Four cables enter a sealed electronics box on a spraying drone through one mouth in the lid's 2 mm wall, and this part has to close that mouth against wash jets. Measured from the middle of the lid's lower edge, the mouth is 68 mm wide at the bottom, 64 mm at the top and 13 mm high. Below the edge lies a soft sponge gasket, squeezed to 1.3 mm. The cables cross 6 mm above the edge: 6.7 mm diameter at x = -6, 5.7 mm at -25 and +25, and 3.9 mm at +10. Their plugs are fitted afterwards. A tug on a cable must not pull the part out. One per drone, 5,000 a year.

Four separate glands would need four holes and nuts, so one rubber block fills the whole mouth. EPDM takes the weather and moulds well in a two-plate tool.

The block follows the mouth but is 0.3 mm larger on the sides and top. Its sides slope with the mouth, so the lid wedges it down as it is screwed on. The bottom reaches 1 mm below the lid's edge and presses into the sponge gasket, which closes the line where three parts meet. The cable holes are 0.5 mm smaller than the cables: 6.2, 5.2 and 3.4 mm. Holes of the cables' own diameters would rely on the wedging, which tightens them only a little: 0.3 mm on a height of 14.3 mm is 2%, or about 0.1 mm on a 5.7 mm hole, and a cable's jacket can be further than that under its nominal size. Such holes wouldn't surely keep a wash jet out. The cables are drawn through the smaller holes wet with soapy water, before they get their plugs.

Inside the wall a 2 mm flange stands 2 mm proud at the sides and top, so a pull from outside can't draw the block through. Outside, a narrower nose 61 mm wide carries the holes on, to a total length of 12 mm. The lid squeezes only the 2 mm in its wall, but the small holes grip over the whole length, which gives each cable a long seal.

The part in FreeCAD (millimetres):

```python
"""Cable gland. The lid's mouth wedges it onto the gasket and round the cables; z = 0 is the inside of the lid's wall.
z points out of the box, and y up from the middle of the lid's lower edge."""

import math

import FreeCAD as App
import Part
from FreeCAD import Vector

DRAFT = 1


def rect(w, h, r, at, z, inset=0):
    """A rectangle with rounded corners at height z, drawn in by inset."""
    r -= inset
    dx, dy = w / 2 - inset - r, h / 2 - inset - r
    arcs = []
    for i, (sx, sy) in enumerate([(1, 1), (-1, 1), (-1, -1), (1, -1)]):
        centre = Vector(at[0] + sx * dx, at[1] + sy * dy, z)
        arcs.append(Part.makeCircle(r, centre, Vector(0, 0, 1), 90 * i, 90 * (i + 1)))
    edges = []
    for arc, following in zip(arcs, [*arcs[1:], arcs[0]]):
        start = arc.valueAt(arc.LastParameter)
        end = following.valueAt(following.FirstParameter)
        edges += [arc, Part.makeLine(start, end)]
    return Part.Wire(edges)


def both_sides(points):
    return [*points, *[(-x, y) for x, y in reversed(points)]]


def narrowing(height, draft):
    return height * math.tan(math.radians(draft))


def spray_hub_mouth(grow, z, inset=0, foot=-1):
    """The outline of the mouth at height z, drawn in by inset."""
    half = 34 + grow - inset * math.hypot(1, 0.15)
    points = both_sides([(half - 0.15 * y, y) for y in (foot + inset, 13 + grow - inset)])
    return Part.makePolygon([Vector(x, y, z) for x, y in [*points, points[0]]])


PAYLOAD_PLUG_X = -6
PUMP_PLUG_X = 25
LEVEL_PLUG_X = 10
GLAND_L, GLAND_Z = 10, 6
GLAND_GRIP = 0.5  # the holes are smaller than the cables by this, and so seal on thin jackets too
GLAND_WAYS = {"payload": (PAYLOAD_PLUG_X, 6.7), "right": (PUMP_PLUG_X, 5.7), "left": (-PUMP_PLUG_X, 5.7), "level": (LEVEL_PLUG_X, 3.9)}  # place and size of each cable

flange = Part.makeLoft([
    spray_hub_mouth(2, -2, narrowing(2, DRAFT)),
    spray_hub_mouth(2, 0),
], True, True)
wedge = Part.makeLoft([
    spray_hub_mouth(0.3, 0),
    spray_hub_mouth(0.3, GLAND_L - 4, narrowing(GLAND_L - 4, 0.5)),
], True, True)
nose_size = (2 * PUMP_PLUG_X + 11, 10.5, 2, (0, GLAND_Z))
nose = Part.makeLoft([
    rect(*nose_size, GLAND_L - 4),
    rect(*nose_size, GLAND_L, narrowing(4, DRAFT)),
], True, True)
gland = flange.fuse(wedge).fuse(nose).removeSplitter()

for x, d in GLAND_WAYS.values():
    gland = gland.cut(Part.makeCylinder((d - GLAND_GRIP) / 2, GLAND_L + 2, Vector(x, GLAND_Z, -2)))

result = gland
Part.show(result)
```
